A compression spring holds a switch's contact carrier at either end of its swing, and this part guides the spring and passes its push to a 2.5 mm post on the carrier. From that post's axis, the pivot of the spring's rocking seat is 15.0 mm away at both ends of the stroke and 14.0 mm at the middle, and a little more than 15.0 mm as the contacts wear; the seat is 4 mm thick, centred on its pivot, with a 3 mm bore and a 1.25 x 4.25 mm keyway through it. The spring is 5.5 mm outside and 4.2 mm inside, takes up 9.8 mm at the ends of the stroke, and pushes with 18 N there and about 20 N at the middle. Along the post there is 1.4 mm of room; rod, spring and seat should hold together before they are fitted, and 200,000 sets are built a year.

Everything this rod does can be cut in one flat outline, so it is pierced and blanked from 1 mm steel and zinc plated. That thickness leaves 0.4 mm of play in the 1.4 mm room.

The eye has a 2.65 mm hole for the 2.5 mm post. Its lower edge, 3.2 mm from the hole's centre and 6.4 mm wide, is the seat for the 5.5 mm spring. Pressure on the post is 20 / (2.5 x 1) = 8 MPa.

The neck is 2.6 mm wide and slides in the 3 mm bore. At its end is a 4 mm head, which passes the spring's 4.2 mm inside and the 4.25 mm keyway. After a quarter turn it overlaps the bore by 0.5 mm at each side, so the three pieces stay together on the bench.

The head starts 17.6 mm from the eye's centre. The far face of the seat is at most 15 + 2 = 17 mm away with new contacts, so 0.6 mm is left for wear.

The part in OpenSCAD (millimetres):

```openscad
// Toggle rod.

$fn = 96;

SWING = 15;  // each way from dead centre
TOGGLE_R = 15;
TOGGLE_FOOT = 29;
ROD_T = 1;
ROD_W = 2.6;
ROD_EYE = 3.2;
ROD_HEAD = [4, 1.6];
TRUNNION_H = 4;
STUB = 2.5;
KNEE = [-TOGGLE_R * sin(SWING), -TOGGLE_R * cos(SWING)];
FOOT = [0, -TOGGLE_FOOT];
ROD_NECK = norm(KNEE - FOOT) + TRUNNION_H / 2 + 0.6;  // the head stays clear of the trunnion as the tips wear
eps = 0.01;

// Points of a quarter circle about a centre, anticlockwise from an angle.
function arc(centre, r, start) =
    [for (i = [0 : $fn / 4])
        let (a = start + i * 360 / $fn)
        centre + r * [cos(a), sin(a)]];

// Rounded corners at the lower right and the upper right of an outline.
function lower_corner(x, y, r) = arc([x - r, y + r], r, -90);
function upper_corner(x, y, r) = arc([x - r, y - r], r, 0);

// A whole outline from its right half, which runs upward.
function mirrored(half) =
    concat(half, [for (i = [len(half) - 1 : -1 : 0]) [-half[i][0], half[i][1]]]);

ROD = mirrored(concat(
    lower_corner(ROD_HEAD[0] / 2, -ROD_NECK - ROD_HEAD[1], 0.8),
    [
        [ROD_HEAD[0] / 2, -ROD_NECK],
        [ROD_W / 2, -ROD_NECK],
        [ROD_W / 2, -ROD_EYE]
    ],
    lower_corner(ROD_EYE, -ROD_EYE, 0.5),
    upper_corner(ROD_EYE, ROD_EYE, 3)
));

difference() {
    linear_extrude(ROD_T)
        polygon(ROD);
    translate([0, 0, -eps])
        cylinder(d = STUB + 0.15, h = ROD_T + 2 * eps);
}
```
